- **Datum:** wheel centre.
- **Purpose:** the tread of an iron barrow wheel, running bare on stone, planks and soil.
- **Neighbours:** six steel spokes, 60° apart in the mid-plane. Each ends in a flat 25 mm foot facing outwards at radius 218.14 mm. Foot positions vary by a few tenths of a millimetre, and every foot must end up tight against the rim.
- **Outside diameter:** 450 mm, within 5 mm.
- **Tread:** at least 35 mm wide, with no sharp edges.
- **Loads:** 1.5 kN rolling round the tread; 450 N sideways in tipping; a 3 kN blow at any point, without lasting bend.
- **Mass:** 3.2 kg at most.
- **Weather:** outdoors all year.
- **Output:** 2,000 a year.

A blow midway between two feet governs. Over 232 mm of arc, a fixed beam sees 3,000 x 232 / 8 = 87 N m. Flat bar of 40 x 6.5 mm, with 1.5 mm rounded edges, then reaches 315 MPa before the seam's shrinkage is added, so I choose weldable S420MC.

Rolling suits a plain bar, and there are no holes to weaken it: the feet are welded to the inside. The hoop stays open until it is on the wheel. It is drawn down onto all six feet and butt welded there, so their small errors don't matter. The seam sits 10° from a spoke, clear of the foot and of mid-span, and is ground flush.

The bore is 437 mm, to meet the edges of the feet, and the tread comes to 450 mm. The rim weighs about 2.8 kg.

Shrinkage at the seam adds an estimated 57 MPa, so a full 3 kN between feet brings the surface to 315 + 57 = 372 MPa. That is about 5% over the 355 MPa at which S355 yields. Bar of 8 mm would cure that, but would weigh about 3.5 kg. The rim is therefore of S420MC strip, slit to 40 mm and with its edges rounded. That yields at 420 MPa, which leaves 48 MPa in hand, can be rolled and welded too, and adds no weight.

CAD program (CadQuery, mm):

```python
"""Rim. Rolled hoop about z."""

import cadquery as cq

WHEEL_D = 450
RIM_W = 40
RIM_T = 6.5  # in S420MC: S355 this thick would yield under a 3 kN blow
RIM_EDGE_R = 1.5
SEAM_ANGLE = 10  # from the first spoke, where rolling bends the hoop least
TREAD_R = WHEEL_D / 2

section = (
    cq.Sketch()
    .push([(TREAD_R - RIM_T / 2, 0)])
    .rect(RIM_T, RIM_W)
    .reset()
    .vertices()
    .fillet(RIM_EDGE_R)
)

# The seam is closed on the wheel: butt welded right through and ground flush
rim = (
    cq.Workplane("XZ")
    .placeSketch(section)
    .revolve(360, (0, 0, 0), (0, 1, 0))
    .rotate((0, 0, 0), (0, 0, 1), SEAM_ANGLE)
)

result = rim
```
